Service staff reach a robot's electronics through an opening in the back of its barrel-shaped body. Design the door. Heights are above the floor.

- Opening: from 172 to 498 mm high and 30° of the barrel wide, plus 0.6 mm at each side; corner radius 10 mm.
- The body's wall is 4 mm thick and leans inward by 3.5°. Its outer radius is 210.3 mm at the bottom of the opening and 190.4 mm at the top.
- Right edge, seen from behind: two butt hinges at 250 and 422 mm. Each has two M3 screws on the door, 22 mm apart and 9.5 mm from the pin.
- Left side: a quarter-turn latch with a 16 mm body, 400 mm up and 9° in from the edge. A strip behind that edge stops the door.
- It should close flush, in the body's white. No nuts behind the hinges.
- 50 a year.

The barrel's wall is a cone there, so it curves in one direction only. A flat blank can therefore be cut on a router and rolled hot over a form. A laser would melt the edge of ABS and give off poisonous fumes, hydrogen cyanide among them. ABS softens evenly, keeps its shape and takes paint.

I make the door 4 mm thick like the wall, so it is flush outside, and inside it meets the strip at the same depth as the wall. The thickness also holds 4 mm long heat-set inserts for the hinges' M3 screws, in four 4 mm holes. No nuts are needed behind.

The outline follows the opening with a gap of about 1.2 mm at top and bottom and 1.2 mm at the sides. That leaves a door about 324 mm high, 108 mm wide at the bottom and 98 mm at the top, with 9.4 mm corners.

The latch sits in a 16.5 mm hole. It and the insert holes are drilled after rolling, so that heat cannot distort them.

CAD program (CadQuery, mm):

```python
"""Door."""

import math
import cadquery as cq

WALL = 4
HEM_Z = 112
HEM_R = 214
TAPER = 3.5
DOOR_ANGLE, DOOR_Z0, DOOR_Z1, DOOR_ROUND, DOOR_GAP = 15, 172, 498, 10, 1.2
HINGE_HEIGHTS = (250, 422)
KNUCKLE_D = 4.4
HINGE_HOLE_OUT, HINGE_HOLE_PITCH, HINGE_INSERT_D = 9.5, 22, 4  # M3 heat-set inserts
LATCH_ANGLE = 174
LATCH_Z = 400
LATCH_HOLE_D = 16.5


def tan(degrees):
    return math.tan(math.radians(degrees))


def polar(r, degrees):
    return r * math.cos(math.radians(degrees)), r * math.sin(math.radians(degrees))


def barrel_r(z):
    return HEM_R - (z - HEM_Z) * tan(TAPER)


def on_cone(r, z, angle, lean):
    """On a wall that leans inward by lean: z points out of it, y up along it."""
    out, up = polar(1, lean)
    return cq.Location(cq.Plane((*polar(r, angle), z), (*polar(1, angle + 90), 0), (*polar(out, angle), up)))


def on_barrel(angle, z):
    return on_cone(barrel_r(z), z, angle, TAPER)


def hinge(z):
    """On the knuckle's axis at the door's right edge: y runs up along it, and the door lies toward -x."""
    return on_barrel(180 + DOOR_ANGLE, z) * cq.Location((0, 0, KNUCKLE_D / 2))


def leaf(way):
    """From the knuckle to the wall under one leaf; way is 1 on the shell and -1 on the door."""
    turn = cq.Location((0, 0, 0), (0, 1, 0), way * math.degrees(HINGE_HOLE_OUT / HEM_R))
    return turn * cq.Location((way * HINGE_HOLE_OUT, 0, 0.25 - KNUCKLE_D / 2))


def hinge_holes(way):
    return [
        hinge(z) * leaf(way) * cq.Location((0, k * HINGE_HOLE_PITCH / 2, 0)) for z in HINGE_HEIGHTS for k in (-1, 1)
    ]


LATCH = on_barrel(LATCH_ANGLE, LATCH_Z)


def barrel_section(angle, z0, z1, depth, t):
    """A strip of wall in section, depth under the barrel's outside."""
    lean = math.hypot(1, tan(TAPER))
    outer = [(barrel_r(z) - depth * lean, z) for z in (z0, z1)]
    inner = [(r - t / lean, z - t * tan(TAPER) / lean) for r, z in outer]
    plane = cq.Plane((0, 0, 0), (*polar(1, angle), 0), (*polar(1, angle - 90), 0))
    return cq.Workplane(plane).polyline([inner[0], *outer, inner[1]]).close()


def hole(location, diameter):
    return cq.Workplane(cq.Plane(location)).circle(diameter / 2).extrude(-2 * WALL)


DOOR_HALF = DOOR_ANGLE - math.degrees(DOOR_GAP / 2 / HEM_R)

door = (
    barrel_section(180 - DOOR_HALF, DOOR_Z0 + DOOR_GAP, DOOR_Z1 - DOOR_GAP, 0, WALL)
    .revolve(2 * DOOR_HALF, (0, 0, 0), (0, 1, 0))
    # the four corners, across the wall
    .edges()
    .filter(lambda e: e.Length() < 2 * WALL)
    .fillet(DOOR_ROUND - DOOR_GAP / 2)
)
for location in hinge_holes(-1):
    door = door.cut(hole(location, HINGE_INSERT_D))
door = door.cut(hole(LATCH, LATCH_HOLE_D))

result = door
```
